- Corner leg of a floor cabinet that carries a screwdriving machine.
- Datum: the leg's lower end, z = 0. The cabinet's top plate rests at z = 580.
- Horizontal rails, 40 mm square, meet two adjacent faces, centred at z = 20 and z = 560. Their outer faces lie flush with the leg's.
- A levelling foot with an M16 stem enters the lower end on the leg's axis, through a threaded plug there.
- Load: the machine weighs 165 kg and carries two 10 kg parts. On an uneven floor two diagonal legs take it all, 907 N each.
- Indoor workshop; visible from outside.
- 1,200 a year.

The rails settle the outside: a 40 mm square leg lets their faces run flush, with no step at the corners. I take S235 square tube with a 2 mm wall. It is stocked, welds well and needs only two saw cuts, at 580 mm.

Strength doesn't decide the size. The section has about 294 mm², so 907 N gives 3 MPa. The foot matters more. The tube is 36 mm wide inside, which leaves about 10 mm of plug round the M16 thread. A 25 mm tube with the same wall would leave only 2.5 mm.

The leg has no holes of its own. Plug and rails are welded on, and it is powder-coated with the finished cabinet.

CAD program (build123d, mm):

```python
"""Cabinet leg. It lies along X with its middle at the origin; its lower end, the brief's z = 0, is at x = 290."""

from functools import cache
from build123d import *

CAB_H = 580
TUBE, TUBE_WALL, TUBE_R = 40, 2, 4


def pads(width, height, radius, depth, plane, points, mode=Mode.ADD):
    """Rectangles with round corners at the points of a plane, extruded from it; slots if the radius is half a side."""
    with BuildSketch(plane) as sketch:
        with Locations(*points):
            if 2 * radius >= min(width, height):
                SlotOverall(max(width, height), min(width, height), rotation=0 if width > height else 90)
            elif radius:
                RectangleRounded(width, height, radius)
            else:
                Rectangle(width, height)
    extrude(sketch.sketch, amount=depth, dir=plane.z_dir, mode=mode)


def windows(width, height, radius, depth, plane, points):
    pads(width, height, radius, depth, plane, points, Mode.SUBTRACT)


def across_x(x):
    return Plane.YZ.offset(x)


def square_tube(length):
    pads(TUBE, TUBE, TUBE_R, length, across_x(-length / 2), [(0, 0)])
    windows(TUBE - 2 * TUBE_WALL, TUBE - 2 * TUBE_WALL, TUBE_R - TUBE_WALL, length, across_x(-length / 2), [(0, 0)])


@cache
def make_cabinet_tube(length):
    with BuildPart() as tube:
        square_tube(length)
    return tube.part


result = make_cabinet_tube(CAB_H)
```
